Design the front panel of a fan-cooled mains supply made 50,000 times a year, through which its air leaves and into which the mains cord is plugged with 60 N. From the latch side (x) and underside (z), it holds a snap-in inlet needing a 27.5 x 20 mm opening at (24.7, 22.7), gripping 0.95 mm of panel, and two lamp holders in 4.7 mm holes at (61, 31.6) and (81, 31.6). Its outer face is at y 300; it stands on a 1 mm handle tray with slots 7 x 1.4 mm at x 20 and 76, whose side walls, with inner faces at x 2.05 and 93.15, are 6 mm high at the panel and 10.5 mm behind it, fits inside a wall face at x 94.2 and under a cover at z 40.2, and is held by M3 screws from above at x 8.5, y 293.7, into a tapped tab of the case with its top at z 39.4, and from the side at y 292.5, z 28.3; a latch strip, 14 mm high at z 20.5 and filling x 0–0.8, presses outwards with 5 N, must be held there, and must stop after 7.3 mm of inward travel.

Air and radio noise pull opposite ways here, so the free area is pierced with hexagons 3.15 mm across flats at 4 mm pitch. They open about 60% of the field they cover, and none is wider than 3.7 mm.

The panel is 0.8 mm HC340LA, the cold-rolled strip nearest to S355, from a progressive die, powder coated; the coat brings it near the 0.95 mm that the snap-in parts grip. Earth points are masked. Two 6 mm tabs drop into the handle's slots. A top flange takes the upper screw, and a side flange has a drawn M3 collar, since 0.8 mm is too thin to tap.

A slot 15 mm high lets the strip swing, and its end at x 8.1 is the stop. A finger 1.3 mm wide hangs outside the strip and overlaps it by 2.5 mm, which holds the preload.

The plug's 60 N is the doubtful load: a thin pierced panel may yield at its upper corner, so it needs a test.

The model, in FreeCAD:

```python
"""Faceplate."""

import math

import FreeCAD as App
import Part
from FreeCAD import Vector

W, L, H = 96, 300, 41
THIN, THICK = 0.8, 1.0  # cover, faceplate and latch; base and handle
CEILING = H - THIN
INSIDE = THIN + THICK
FRONT_SCREW = (8.5, 293.7)
SIDE_SCREW = (292.5, 28.3)
HEX, HEX_PITCH, HEX_ROW = 3.15, 4, 3.45
FACE_VENT_AT = (91, 35)
FACE_R = 0.65
INLET_AT = (24.7, 22.7)
INLET_CUTOUT = (27.5, 20)
LAMPS = [(81, 31.6), (61, 31.6)]
LAMP_HOLE = 4.7
FACE_TABS, FACE_TAB = [20, 76], 6
HANDLE_RIM = 6
LATCH_Z = 20.5
LATCH_W = 14
LATCH_STOP = 8.1
KEEPER_W, KEEPER_Z = 1.3, (LATCH_Z + 4.5, LATCH_Z + 9.5)  # a finger of the faceplate outside the strip

X, Y, Z = Vector(1, 0, 0), Vector(0, 1, 0), Vector(0, 0, 1)


def sheet(points):
    """A flat piece of the face with the given (x, z) corners."""
    corners = [Vector(x, L, z) for x, z in points]
    return Part.Face(Part.makePolygon(corners + corners[:1])).extrude(Y * -THIN)


def block(x0, x1, z0, z1):
    """A rectangular piece of the face."""
    return Part.makeBox(x1 - x0, THIN, z1 - z0, Vector(x0, L - THIN, z0))


def round_edges(shape, direction, radius):
    """Fillet the straight edges parallel to the direction."""
    edges = [
        edge
        for edge in shape.Edges
        if (edge.Vertexes[-1].Point - edge.Vertexes[0].Point).cross(direction).Length < 1e-6
    ]
    return shape.makeFillet(radius, edges)


def flange(origin, out, reach, run):
    """A sheet with a right-angle bend at its root. The origin is on the axis of the bend."""
    outer, diagonal = FACE_R + THIN, math.sqrt(0.5)

    def at(y, offset):
        return origin + Y * y + out * offset

    profile = Part.Wire([
        Part.LineSegment(at(-reach, FACE_R), at(0, FACE_R)).toShape(),
        Part.Arc(at(0, FACE_R), at(FACE_R * diagonal, FACE_R * diagonal), at(FACE_R, 0)).toShape(),
        Part.LineSegment(at(FACE_R, 0), at(outer, 0)).toShape(),
        Part.Arc(at(outer, 0), at(outer * diagonal, outer * diagonal), at(0, outer)).toShape(),
        Part.LineSegment(at(0, outer), at(-reach, outer)).toShape(),
        Part.LineSegment(at(-reach, outer), at(-reach, FACE_R)).toShape(),
    ])
    return Part.Face(profile).extrude(run)


def make_vent():
    """The hexagonal holes, clipped to the free parts of the face, without the slivers."""
    radius = HEX / math.sqrt(3)
    corners = [(radius * math.cos(math.radians(a)), radius * math.sin(math.radians(a))) for a in range(30, 390, 60)]
    centres = [
        (FACE_VENT_AT[0] - HEX_PITCH * (i - row % 2 / 2), FACE_VENT_AT[1] - HEX_ROW * row)
        for row in range(10)
        for i in range(23)
    ]
    hexagons = Part.Compound([sheet([(x + dx, z + dz) for dx, dz in corners]) for x, z in centres])

    slot = LATCH_W / 2 + 0.5
    area = sheet([(4.1, 2.6), (91.7, 2.6), (91.7, H), (1.8, H), (1.8, LATCH_Z), (4.1, LATCH_Z)])
    for x0, x1, z0, z1 in [
        (9, 40.4, 10.6, H),
        (0, 9, LATCH_Z - slot - 0.9, LATCH_Z + slot + 0.9),
        *((x - 4, x + 4, z - 3.2, H) for x, z in LAMPS),
    ]:
        area = area.cut(block(x0, x1, z0, z1))
    return [hole for hole in area.common(hexagons).Solids if hole.Volume > 2 * THIN]


def make_faceplate():
    outer, left, right, slot = FACE_R + THIN, THIN + 0.1, W - INSIDE, LATCH_W / 2 + 0.5
    low, high = HANDLE_RIM + 5, CEILING - 1.8  # ends of the side flange
    lap, (tip, root) = THICK + 0.2, KEEPER_Z

    face = sheet([
        (THICK + 2.2, THICK), (right - 2.2, THICK), (right - outer, 2), (right - outer, high),
        (right - 1.8, high), (right - 1.8, CEILING - outer), (0, CEILING - outer),
        (0, root), (-KEEPER_W, root), (-KEEPER_W, tip), (0, tip), (0, LATCH_Z + slot),
        (LATCH_STOP, LATCH_Z + slot), (LATCH_STOP, LATCH_Z - slot), (left, LATCH_Z - slot),
        (left, HANDLE_RIM + 0.3), (THICK + 1.2, HANDLE_RIM + 0.3), (THICK + 1.2, 2),
    ])
    tabs = [block(x - FACE_TAB / 2, x + FACE_TAB / 2, THICK - 0.9, THICK + 0.9) for x in FACE_TABS]
    (x, z), (width, height) = INLET_AT, INLET_CUTOUT
    inlet = round_edges(block(x - width / 2, x + width / 2, z - height / 2, z + height / 2), Y, 1)
    lamps = [Part.makeCylinder(LAMP_HOLE / 2, THIN, Vector(x, L, z), -Y) for x, z in LAMPS]
    face = face.fuse(tabs).cut(make_vent()).cut([inlet] + lamps)

    # top flange
    top = flange(
        Vector(lap, L - outer, CEILING - outer),
        Z,
        L - outer - 289.5,
        X * (right - 1.8 - lap),
    )
    top = round_edges(top, Z, 1)
    screw = Part.makeCylinder(3.4 / 2, THIN, Vector(*FRONT_SCREW, CEILING), -Z)
    face = face.fuse(top.cut(screw))

    # side flange
    side = flange(
        Vector(right - outer, L - outer, high),
        X,
        L - outer - 288,
        Z * (low - high),
    )
    side = round_edges(side, X, 1)

    # a drawn collar, tapped M3
    collar = Part.makeCylinder((3 + THIN) / 2, THIN + 1.0, Vector(right, *SIDE_SCREW), -X)
    thread = Part.makeCylinder(3 / 2, 3 * THIN, Vector(right, *SIDE_SCREW), -X)
    return face.fuse(side.fuse(collar).cut(thread)).removeSplitter()


result = make_faceplate()
Part.show(result)
```
